This part turns the push of a tilt cylinder into torque on a harvester head's frame. Taking the 60 mm tilt pin as datum, the cylinder's 35 mm pin lies 130 mm behind and 132 mm below it, and the frame offers a hollow beam, 60 mm deep and 120 mm high with corners of 20 mm, centred 104 mm in front and 18 mm below; sideways there are 23 mm between the cylinder's eye and the leg that swings on the tilt pin. At worst the cylinder's pin brings 60 kN and the tilt pin 82 kN, in opposite directions and thousands of times a week, and 120 are needed a year.

Two pins and a beam lie in one plane with 23 of room, which calls for a flat plate. At 20 thick it leaves 3 of play in all. The seats bear 60,000 / (35 × 20) = 86 MPa and 82,000 / (60 × 20) = 68 MPa, which S355 takes.

The torque has to reach the beam, so the plate wraps the beam's rear half and stands 8 above and below it. That gives a long weld round three sides instead of a single seam. A rolled section 120 high may be about 1 mm over size, and a cut-out of the beam's nominal height would be too low by as much. So the cut-out leaves 1 mm all round, which makes it 122 high and the lips above and below it 7. The fillet weld bridges the gap.

The outline runs round the pins with radii of 56 and 44, which leave rims of 26 and 26.5. Between them, radii of 150 and 200 fill the hollows, so that no notch sits where the load reverses.

Laser cutting makes the shape. Two small holes screw the loose plate to the mill's table, where its seats are bored undersize. Both are finished in line after welding, with the frame itself clamped.

The part in CadQuery (millimetres):

```python
"""Crank plate, seen from the side: x runs forward and y up, and the tilt pin, the brief's datum, lies at (0, 880)."""

from math import asin, atan2, cos, degrees, hypot, radians, sin, tan
import cadquery as cq

BEAM_GAP = 1  # all round the beam, which may be about 1 over its height of 120; the fillet weld bridges it
EYE_PIN = 35
MAIN_PIN = 60
TOOLING = 6.6  # holes by which wide plates are screwed to the mill's table
TILT = (0, 880)
CRANK = (-130, 748)  # so placed that the tilt cylinder stops 8 degrees short of dead centre
CRANK_TOOLING = [(-85, 805), (45, 822)]
CRANK_PLATE = 20
BEAM_AT, BEAM, BEAM_WALL, BEAM_LIP = (104, 862), (60, 120), 10, 8  # hollow section 120 x 60 x 10
BEAM_Z = (BEAM_AT[1] - BEAM[1] / 2 - BEAM_LIP, BEAM_AT[1] + BEAM[1] / 2 + BEAM_LIP)


class Lobe(tuple):
    """A circle (x, y, r) that an outline wraps round."""


def polar(length, angle, about=(0, 0)):
    return (about[0] + length * cos(radians(angle)), about[1] + length * sin(radians(angle)))


def outline(corners):
    """A closed wire through corners (x, y), rounded corners (x, y, r) and lobes, counterclockwise from a sharp corner."""
    lines = []
    for a, b in zip(corners, corners[1:] + corners[:1]):
        ra, rb = (c[2] if isinstance(c, Lobe) else 0 for c in (a, b))
        way = degrees(atan2(b[1] - a[1], b[0] - a[0]) - asin((rb - ra) / hypot(b[0] - a[0], b[1] - a[1])))
        lines.append([cq.Vector(polar(ra, way - 90, a)), cq.Vector(polar(rb, way - 90, b)), cq.Vector(polar(1, way))])
    wire = cq.Workplane("XY").moveTo(*corners[0])
    for corner, before, after in zip(corners[1:], lines, lines[1:]):
        end, start = before[1], after[0]
        if len(corner) == 3 and not isinstance(corner, Lobe):
            back = corner[2] * tan(before[2].getAngle(after[2]) / 2)
            end, start = end - before[2] * back, start + after[2] * back
        wire = wire.lineTo(end.x, end.y)
        if len(corner) == 3:
            wire = wire.tangentArcPoint((start.x, start.y), relative=False)
    return wire.close()


def beam(length, play=0):
    return (
        cq.Workplane("XY")
        .center(*BEAM_AT)
        .rect(BEAM[0] + play, BEAM[1] + play)
        .extrude(length)
        .edges("|Z")
        .fillet(2 * BEAM_WALL + play / 2)
    )


crank = (
    outline([(BEAM_AT[0], BEAM_Z[0]), (BEAM_AT[0], BEAM_Z[1]), Lobe((*TILT, 56)), (-100, 825, 150), Lobe((*CRANK, 44)), (20, 785, 200)])
    .extrude(CRANK_PLATE)
    .cut(beam(CRANK_PLATE, 2 * BEAM_GAP))
    .pushPoints([TILT]).circle(MAIN_PIN / 2).cutThruAll()
    .pushPoints([CRANK]).circle(EYE_PIN / 2).cutThruAll()
    .pushPoints(CRANK_TOOLING).circle(TOOLING / 2).cutThruAll()
)

result = crank
```
